- The flat right-hand strip of a field robot's roof, beside a raised middle; it must shed rain over the covers below.
- Datum: the roof's middle, x forward, y to the right, z = 0 at the strip's top.
- Raised middle: its slope comes down 432 mm from the centre line and carries a lip that runs on under this part; that joint must be watertight.
- Side cover: slopes down at 50°; its outer face would meet z = 0 at y = 755.6. Foam on it is 1.4 mm thick when squeezed.
- End covers: outer faces at x = ±829.5, upper edges 6 mm down. Leave 3.5 mm for foam.
- Fittings: M10 lifting eyes at (±806, 675), screwed into posts below; antenna stud 15.9 mm at (0, 640); whip M12 at (-365, 520); camera M20 at (738, 495); 4.8 mm screws at (±806, 540).
- 20 a year.

Water must leave over the covers, never into a joint that faces up. So the sheet is folded down on its three outer sides: an 11 mm lip at 50° over the side cover's foam, and 16 mm lips at both ends. The end lips reach 10 mm below the end covers' upper edges and stand 3.5 mm off them.

It is 2 mm 5052, laser-cut and folded. It measures 1,670 mm over the end lips and about 334 mm across. The inner edge stays flat and starts 1.5 mm outside the slope's foot, which leaves a groove for the weld.

The lifting eyes get 13.5 mm holes. Their threads sit in the posts, so the sheet isn't in the lifting load's way, and the play takes up welding scatter. The antenna, whip and camera holes are 0.3 to 0.4 mm over their studs, so nuts can clamp them tight. The two screws have 5.5 mm holes.

The part in FreeCAD (millimetres):

```python
"""Right roof border. The origin is 760.1 mm right of the roof's middle, where the top and the side lip's outer face would meet; x runs to the rear, y to the right, z up."""

import math
import FreeCAD as App
import Part
from FreeCAD import Vector


def sin(angle):
    return math.sin(math.radians(angle))


def cos(angle):
    return math.cos(math.radians(angle))


def tan(angle):
    return math.tan(math.radians(angle))


def both(*points):
    """Each point and its mirror image in x."""
    return [(side * x, y) for x, y in points for side in ((1, -1) if x else (1,))]


def setback(thickness, angle=90):
    """From a fold's outer corner to where the sheet is flat again."""
    return (BEND_R[thickness] + thickness) * tan(angle / 2)


UP = Vector(0, 0, 1)
CLEAR = {3: 3.4, 4: 4.5, 5: 5.5, 6: 6.6, 8: 9, 10: 11, 12: 13.5}  # clearance holes
RIVET_NUT_HEAD = 1.5
STUD_PLAY = 0.3  # in the hole of a panel fitting
TAPPING_CLEAR = 5.5
BEND_R = {1.2: 1.5, 2: 2, 2.5: 3, 3: 4, 4: 5, 5: 6.5}  # inside radius for each sheet
SKIN = 2
GASKET_GAP = 1.4
WHEELBASE = 1350
RAIL_X = 131  # from the leg's middle to the rails that it bolts to
RAIL_W = 40
END_RAIL_X = WHEELBASE / 2 + RAIL_X
SIDE_RAIL_Y = 858
SIDE_RAIL_L = 2 * END_RAIL_X + RAIL_W
POST_Y = 675
ROOF_X, SKIRT_Y = SIDE_RAIL_L / 2 + RIVET_NUT_HEAD + SKIN, SIDE_RAIL_Y + RAIL_W / 2 + RIVET_NUT_HEAD + SKIN
KNEE_Z = 1645
DECK_Z = 1795
SLOPE = 50
DECK_Y = SKIRT_Y - (DECK_Z - KNEE_Z) / tan(SLOPE)
EYE_HOLE = CLEAR[12]
DRIP_GAP = 3.5
DRIP_LIP = 16
DRIP_X = ROOF_X + DRIP_GAP + SKIN
HUMP_W = 740
HUMP_H = 50
HUMP_SIDE = 40
BORDER_IN = HUMP_W / 2 + (HUMP_H + SKIN) / tan(HUMP_SIDE) + 1.5
EAVE_X, EAVE_LIP = DRIP_X - setback(SKIN) - 1, 11  # the roof laps over each side cover, from end to end
BORDER_Y = DECK_Y + (SKIN + GASKET_GAP) / sin(SLOPE)
DECK_SCREW_Y = 540
DECK_SCREWS = both((END_RAIL_X, DECK_SCREW_Y), (END_RAIL_X, -DECK_SCREW_Y))
DISCS, WHIPS = [(0, 640), (0, -640)], [(205, 520), (-365, -520)]
FRONT_CAMERAS, TOWER = [(738, 495), (738, -495)], (-710, 500)
DISC_STUD = 15.875  # 5/8-11 UNC survey thread
SMALL_STUD = 12
LARGE_STUD = 20
EYES = both((END_RAIL_X, POST_Y), (END_RAIL_X, -POST_Y))  # 100 kg each, from a spreader


def flange(start, along, out, thickness, length, angle=90):
    """Folds a flange down from the edge of a sheet that runs from start by along; out points away from the sheet."""
    inside = BEND_R[thickness]
    outside = inside + thickness
    centre = start - UP * outside

    def at(radius, turn):
        return centre + out * (radius * sin(turn)) + UP * (radius * cos(turn))

    leg = (out * cos(angle) - UP * sin(angle)) * (length - setback(thickness, angle))
    outer, inner = at(outside, angle), at(inside, angle)
    outline = Part.Wire([
        Part.Arc(at(outside, 0), at(outside, angle / 2), outer).toShape(),
        Part.LineSegment(outer, outer + leg).toShape(),
        Part.LineSegment(outer + leg, inner + leg).toShape(),
        Part.LineSegment(inner + leg, inner).toShape(),
        Part.Arc(inner, at(inside, angle / 2), at(inside, 0)).toShape(),
        Part.LineSegment(at(inside, 0), at(outside, 0)).toShape(),
    ])
    return Part.Face(outline).extrude(along)


def pierce(shape, places, diameter, depth=10):
    """Round holes, each from its place down."""
    for x, y in places:
        shape = shape.cut(Part.makeCylinder(diameter / 2, depth, Vector(x, y, 0), Vector(0, 0, -1)))
    return shape


def make_right_roof_border():
    x, edge, inner = DRIP_X - setback(SKIN), -setback(SKIN, SLOPE), BORDER_IN - BORDER_Y
    fittings = ((EYES, EYE_HOLE), (DISCS, round(DISC_STUD) + STUD_PLAY), (WHIPS, SMALL_STUD + STUD_PLAY), (FRONT_CAMERAS + [TOWER], LARGE_STUD + STUD_PLAY),
                (DECK_SCREWS, TAPPING_CLEAR))
    sheet = Part.makeBox(2 * x, edge - inner, SKIN, Vector(-x, inner, -SKIN))
    lip = Vector(0, edge - 1 - inner, 0)
    border = sheet.multiFuse([
        flange(Vector(-EAVE_X, edge, 0), Vector(2 * EAVE_X, 0, 0), Vector(0, 1, 0), SKIN, EAVE_LIP, SLOPE),
        flange(Vector(x, inner, 0), lip, Vector(1, 0, 0), SKIN, DRIP_LIP),
        flange(Vector(-x, inner, 0), lip, Vector(-1, 0, 0), SKIN, DRIP_LIP),
    ]).removeSplitter()
    for places, diameter in fittings:
        turned = [(-px, -py - BORDER_Y) for px, py in places]  # the right side is the left one turned half round
        border = pierce(border, [p for p in turned if p[1] > inner], diameter)
    return border


result = make_right_roof_border()
Part.show(result)
```
